In the nose of a small aeroplane a camera ball tilts inside a head that rolls. This part joins the two axes. Datum: where they cross, at the ball's centre.

- Ball: 88 mm in diameter, flattened to 65 mm across its sides.
- Tilt axis: a 10 mm round pilot on each side, with three M2 screws on a 7.5 mm radius.
- Roll shaft: meets the part 53.5 mm aft; 12 mm pilot, four M2.5 screws on an 11 mm radius.
- Stop pins, 2.5 mm: one 29 mm to the right of the roll axis, facing aft, and one 19 mm aft of the tilt axis on the left.
- A two-piece cover, inside radius 42.6 mm about the roll axis, is fixed by M2 screws 22 mm aft and 17 mm above and below.
- Ten thin wires pass behind the ball and out on the left, in a grommet with a 6 mm groove.
- Touchdown load: 100 N in any direction at the tilt axis.
- 60 a year.

Two arms and a back make a U, which one piece of sheet gives without joints. I cut 2.5 mm aluminium 5052-H32, which bends well at a 2.5 mm inside radius.

The arms stand 68 mm apart, 1.5 mm from the ball on each side. The back's inner face is 51 mm aft, so the wires have 7 mm behind the ball. The back and the rear of the arms are 40 mm high. The outer corners then lie 41.6 mm from the roll axis and just clear the cover. Forward, the arms taper to a 13 mm radius round the tilt axis.

A sideways load is the worst. If one arm takes all 100 N at 52 mm, the back sees about 135 MPa beside the stop pin's hole, where 37.5 x 2.5 mm is left. That is some 70% of the yield strength.

The pin holes are 0.02 mm under size for a press fit. The one in the back ends 1.3 mm from the bend, which would pull it oval, so it is drilled and reamed after bending. The two 10 mm holes are also bored then, in one setting, so that they lie in line. The cover's and the left pilot's M2 screws thread straight into the sheet. The wires' 6 mm hole sits 41 mm aft, behind the cover's screws.

CAD program (CadQuery, mm):

```python
"""Yoke."""

import math
import cadquery as cq

FREE = {2: 2.2, 2.5: 2.7}  # clearance holes for machine screws
DOWEL, PRESS = 2.5, 0.02  # stop pins; their holes are reamed so much smaller
BARREL_SCREWS = [(22, -17), (22, 17)]
YOKE_T, YOKE_Y, YOKE_X, YOKE_HALF, YOKE_END_R, YOKE_BEND_R, YOKE_CABLE_X = 2.5, 34, 51, 20, 13, 2.5, 41
GROMMET = (4, 6, 8.5)
STUB_D = 10
STUB_SCREW_R = 7.5
TILT_STOP_R = 19
ROLL_STOP_R = 29
ROLL_PILOT = 12
ROLL_SCREW_R = 11


def polar(r, angle):
    return r * math.cos(math.radians(angle)), r * math.sin(math.radians(angle))


ROLL_SCREWS = [polar(ROLL_SCREW_R, a) for a in (45, 135, 225, 315)]
YOKE_BACK = YOKE_X + YOKE_T
STUB_SCREWS = [polar(STUB_SCREW_R, a) for a in (0, 120, 240)]
YOKE_OUT, YOKE_SHOULDER = YOKE_Y + YOKE_T, 16


def yoke_arm():
    """The arm's outline in x and z."""
    return (
        cq.Workplane("XZ")
        .moveTo(*polar(YOKE_END_R, 250))
        .lineTo(YOKE_SHOULDER, -YOKE_HALF)
        .lineTo(YOKE_BACK, -YOKE_HALF)
        .lineTo(YOKE_BACK, YOKE_HALF)
        .lineTo(YOKE_SHOULDER, YOKE_HALF)
        .lineTo(*polar(YOKE_END_R, 110))
        .threePointArc((-YOKE_END_R, 0), polar(YOKE_END_R, 250))
        .close()
    )


def block(back, half_width, bend_r):
    """A block from x = -20 to back, with its two back corners rounded."""
    return (
        cq.Workplane("XY", origin=(-20, 0, 0))
        .box(back + 20, 2 * half_width, 2 * YOKE_HALF, centered=(False, True, True))
        .edges("|Z and >X")
        .fillet(bend_r)
    )


yoke = block(YOKE_BACK, YOKE_OUT, YOKE_BEND_R + YOKE_T).cut(block(YOKE_X, YOKE_Y, YOKE_BEND_R))
yoke = yoke.intersect(yoke_arm().extrude(50, both=True))
yoke = yoke.cut(cq.Workplane("XZ").circle(STUB_D / 2).extrude(50, both=True))
for d, spots in ((ROLL_PILOT, [(0, 0)]), (FREE[2.5], ROLL_SCREWS), (DOWEL - PRESS, [(ROLL_STOP_R, 0)])):
    yoke = yoke.cut(cq.Workplane("YZ", origin=(YOKE_X, 0, 0)).pushPoints(spots).circle(d / 2).extrude(YOKE_T))
for side, d in ((1, FREE[2]), (-1, 2)):
    yoke = yoke.cut(
        cq.Workplane("XZ").pushPoints([(-x, z) for x, z in STUB_SCREWS]).circle(d / 2).extrude(-side * 50)
    )
yoke = yoke.cut(cq.Workplane("XZ").pushPoints(BARREL_SCREWS).circle(2 / 2).extrude(50, both=True))
yoke = yoke.cut(cq.Workplane("XZ").center(TILT_STOP_R, 0).circle((DOWEL - PRESS) / 2).extrude(50))
yoke = yoke.cut(cq.Workplane("XZ").center(YOKE_CABLE_X, 0).circle(GROMMET[1] / 2).extrude(50))

result = yoke
```
